Under the frame of a camera drone hangs a battery bay of thin folded sheet, which by itself would sway sideways. A pair of braces, one near each end, ties its floor to the frame. Design the brace, for 200 a year.

Datum: the middle of the bay's underside, y to the side. The bay is 78 mm wide outside. Two M3 studs point down from its floor at y = ±28 mm, and a threaded post is screwed up each stud against the brace. The frame's underside is 60.5 mm above the datum, with M3 threads behind clearance holes at y = ±75 mm, reached from below.

A hard landing pulls down with 83 N on each brace, shared by its two sides. The body shell keeps it dry.

To stop sway the brace needs legs that lean outward; upright ones would fold over with the bay. One strap does this, passing under the bay on both studs and rising to the frame on either side.

I cut it by laser from 2 mm 5052 sheet, 10 mm wide, and fold it. This alloy takes the 2 mm inner radius, where 6061-T6 would crack. The strap turns up at y = 40, just outside the bay's 39 mm, and climbs at 65 degrees to feet that end at y = 80.

The section at the stud's hole works hardest: 41 N x 12 mm on 4.4 mm³ gives 112 MPa, against a yield near 190. The holes are 3.4 mm. Those in the feet are drilled in a jig after folding, because four bends would otherwise add their errors to the 150 mm between them.

CAD program (build123d, mm):

```python
"""Bay stay. It runs under the bay on two studs, and up to the frame on either side. The bay's underside lies at z = -72."""

import math
from build123d import *

CLEAR = {2.5: 2.9, 3: 3.4}  # clearance holes
PLATE, FRAME_GAP = 1.5, 20
FRAME_UNDER = -FRAME_GAP / 2 - PLATE
BAY_T = 1
BAY_FLOOR = -71
STAY_T, STAY_W, STAY_R, STAY_KNEE, STAY_ANGLE, STAY_END = 2, 10, 2, 40, 65, 80  # straps that brace the bay sideways
POST_AT = (75, 28)

under, lean = BAY_FLOOR - BAY_T, math.radians(STAY_ANGLE)
top = [(STAY_KNEE, under), (STAY_KNEE + (FRAME_UNDER - under) / math.tan(lean), FRAME_UNDER)]
bottom = [(y + STAY_T * math.tan(lean / 2), z - STAY_T) for y, z in top]
with BuildPart() as stay:
    with BuildSketch(Plane.YZ) as section:
        side = [*bottom, (STAY_END, FRAME_UNDER - STAY_T), (STAY_END, FRAME_UNDER), *top[::-1]]
        Polygon(*side, *[(-y, z) for y, z in side[::-1]], align=None)
        for (y, z), radius in zip(top + bottom, (STAY_R, STAY_R + STAY_T, STAY_R + STAY_T, STAY_R)):
            fillet([section.vertices().sort_by_distance((s * y, z))[0] for s in (1, -1)], radius)
    extrude(amount=STAY_W / 2, both=True)
    with Locations(*[(0, s * y) for y in POST_AT for s in (1, -1)]):
        Hole(CLEAR[3] / 2)

result = stay.part
```
